The cables of a milling spindle reach a robot's last joint in a thick hose. A ball-jointed clamp holds the hose's end, and this part holds the clamp out from the joint.

Datum: the joint's axis at (0, 0); depth from the front face of a steel bracket.

- Bracket: two M8 threads, 10 mm deep, at (−71, 155) and (−79, 195).
- Clamp: two M6 threads, 12 mm deep, at (−104.5, 327) and (−107.5, 342), in a back face that may lie 15 to 25 mm in front of the bracket.
- The hose pulls in any direction with up to 300 N, at (0, 380).
- The clamp's screws go in from behind.
- It turns with the tool, near people's hands during tool changes.
- 500 a year.

Two pairs of holes some 160 mm apart, with parallel faces, call for a straight bar. I cut it by laser from 20 mm mild steel plate, drill it in a jig, tumble it so that no edge cuts a hand, and paint it.

The thickness sets the clamp 20 mm in front of the bracket, in the middle of the allowed range, so no spacer is needed. It also gives strength. A pull of 300 N to the front or back acts 167 mm beyond the upper M8 screw, measured along the leaning bar, which makes 50 Nm. Through that hole about 17 mm of width is left, and the bending stress is 50,000 / (17 × 20² / 6) = 44 MPa. The pull also acts 113 mm to one side of the bar's middle line, and twists the bar with 34 Nm. Beside the hole two strips of 8.5 × 20 mm bear this, with a shear stress of about 34,000 / (2 × 0.25 × 20 × 8.5²) = 47 MPa, and the two together count as √(44² + 3 × 47²) = 93 MPa. Mild steel plate of this thickness yields at about 225 MPa.

The bar is about 26 mm wide and 215 mm long. It leans by some 11°, because its sides simply run from one pair of holes to the other. The corners have a 3 mm radius.

The model, in CadQuery:

```python
"""Hose post. The joint's axis is x, and the bracket's front face lies at x = 10."""

import cadquery as cq

CLEARANCE = {6: 6.6, 8: 9}

BRACKET = 10
THICKNESS = 20
POST_THREADS = [(-71, 155), (-79, 195)]
POST_OUTLINE = [(-81, 138), (-56, 143), (-96, 352), (-122, 350)]
END_CLAMP_THREADS = [(-104.5, 327), (-107.5, 342)]

result = (
    cq.Workplane("YZ", origin=(BRACKET, 0, 0))
    .polyline(POST_OUTLINE)
    .close()
    .extrude(THICKNESS)
    .edges("|X")
    .fillet(3)
    .faces(">X")
    .workplane(origin=(0, 0, 0))
    .pushPoints(POST_THREADS)
    .hole(CLEARANCE[8])
    .faces(">X")
    .workplane(origin=(0, 0, 0))
    .pushPoints(END_CLAMP_THREADS)
    .hole(CLEARANCE[6])
)
```
